A robot's wrist swings in a fork. One fork arm holds a flat strain wave gear, and this part must carry the wrist's bearing on that side and close the gear's grease chamber.

Measure outward from the wrist's flat side. The fork arm has a 50.02 mm bore from 1 to 9 mm. The wrist has a ring groove, 44 mm across outside and 4.6 mm deep. In it sits a sealed 25 × 32 × 4 mm bearing from -4.2 to -0.2, with a flange 34 × 1 mm at its inner end. The gear's flexing cup, 35.4 mm across, turns inside your part. The gear's fixed ring is 50 mm across and lies from 6.5 to 11 mm, with six M3 clearance holes on a 44 mm circle; screws come through it from outside. Between that ring and your part goes an O-ring, 37 × 1 mm. The bearing takes up to 170 N radially. 1,000 pieces a year.

The bearing has to run true to the gear, so both seats belong in one piece and are turned in one chucking. At this size 7075-T6 gives strong threads and thin walls that keep their shape.

The outside has two steps. A 49.98 mm rim centres the part in the fork's bore, and a 42 mm nose reaches into the wrist's groove with 1 mm all round. The bearing's seat is 3 mm long with 0.025 mm of interference, and the bearing's flange rests on the nose's end, 0.4 mm clear of the groove's floor.

Behind it a 36.6 mm bore leaves 0.6 mm round the flexing cup. The outer face has a recess 39.2 mm across and 0.75 mm deep, which squeezes the 1 mm O-ring by a quarter. Six M3 threads, 5 mm deep, take the screws that come through the gear's ring. The rim is only 5.5 mm thick there, so their drill breaks out beside the nose, whose flank it nicks by 0.25 mm, outside the grease chamber.

The part in CadQuery (millimetres):

```python
"""J5 housing."""

import cadquery as cq

PLAY = 0.04
IN_HOUSING = {11: 0.015, 32: 0.025, 42: 0.01, 52: 0.03}
TAP_DRILL = {2: 1.6, 2.5: 2.05, 3: 2.5, 4: 3.3, 5: 4.2, 6: 5, 8: 6.8}
FORE_INNER = 28  # how far the arm's inner face lies from the fork's middle plane
CUP_14_OD, CUP_14_PCD, CUP_14_DEPTH = 50, 44, 6.5  # flat cup set 14, 11 long
J5_BEARING_OD, J5_BEARING_WIDTH, J5_BEARING_FLANGE = 32, 4, (34, 1)
J5_O_RING_RECESS, J5_O_RING_DEPTH = 39.2, 0.75  # squeezed by a quarter in a recess that faces a circular spline
BELT_5_ANGLE = -5
WRIST_HALF = 27
J5_GROOVE, J5_NOSE, J5_ROOM = (44, 4.6), 42, 36.6  # groove round the wrist's journal; the nose of the J5 housing that runs in it, and its room for the flexspline
LEAD = 0.3  # chamfer of the outside and bore edges, as lead-ins
MOUTH = 0.25  # the same at the shallow O-ring recess


def housing_seat(od):
    return od - IN_HOUSING[od]


def spun(points):
    """A round from its half section (diameter, z)."""
    return (
        cq.Workplane("XZ")
        .polyline([(d / 2, z) for d, z in points])
        .close()
        .revolve(360, (0, 0), (0, 1))
    )


def tapped(places, m, depth, deep):
    """Threads of that depth, each in a drilled hole that is as deep as given."""
    core = TAP_DRILL[m]
    hole = spun([(0, 0.6), (m, 0.6), (m, -depth), (core, -depth), (core, -deep), (0, -deep - 0.3 * core)]).val()
    return places.eachpoint(lambda place: hole.moved(place), True)


J5_JOURNAL = 0.4 - J5_GROOVE[1]
J5_RECESS = CUP_14_DEPTH - J5_O_RING_DEPTH


def j5_spline_holes(z):
    """Places of the screws through the gear's ring, turned by 5 degrees to line up with the belt that drives the gear: one head lies midway between its two runs, the others beside them."""
    return cq.Workplane("XY", origin=(0, 0, z)).polarArray(CUP_14_PCD / 2, BELT_5_ANGLE, 360, 6)


bottom = J5_JOURNAL + J5_BEARING_FLANGE[1]
shoulder = J5_JOURNAL + J5_BEARING_WIDTH
step = FORE_INNER - WRIST_HALF
top = CUP_14_DEPTH
od = CUP_14_OD - PLAY / 2
seat = housing_seat(J5_BEARING_OD)

housing = spun([
    # outside
    (J5_NOSE - 2 * LEAD, bottom),
    (J5_NOSE, bottom + LEAD),
    (J5_NOSE, step),
    (od - 2 * LEAD, step),
    (od, step + LEAD),
    (od, top - LEAD),
    (od - 2 * LEAD, top),
    # bore
    (J5_O_RING_RECESS + 2 * MOUTH, top),
    (J5_O_RING_RECESS, top - MOUTH),
    (J5_O_RING_RECESS, J5_RECESS),
    (J5_ROOM + 2 * LEAD, J5_RECESS),
    (J5_ROOM, J5_RECESS - LEAD),
    (J5_ROOM, shoulder),
    (seat + 2 * LEAD, shoulder),
    (seat, shoulder - LEAD),
    (seat, bottom + LEAD),
    (seat + 2 * LEAD, bottom),
])

result = housing.cut(tapped(j5_spline_holes(CUP_14_DEPTH), 3, 5, 6))
```
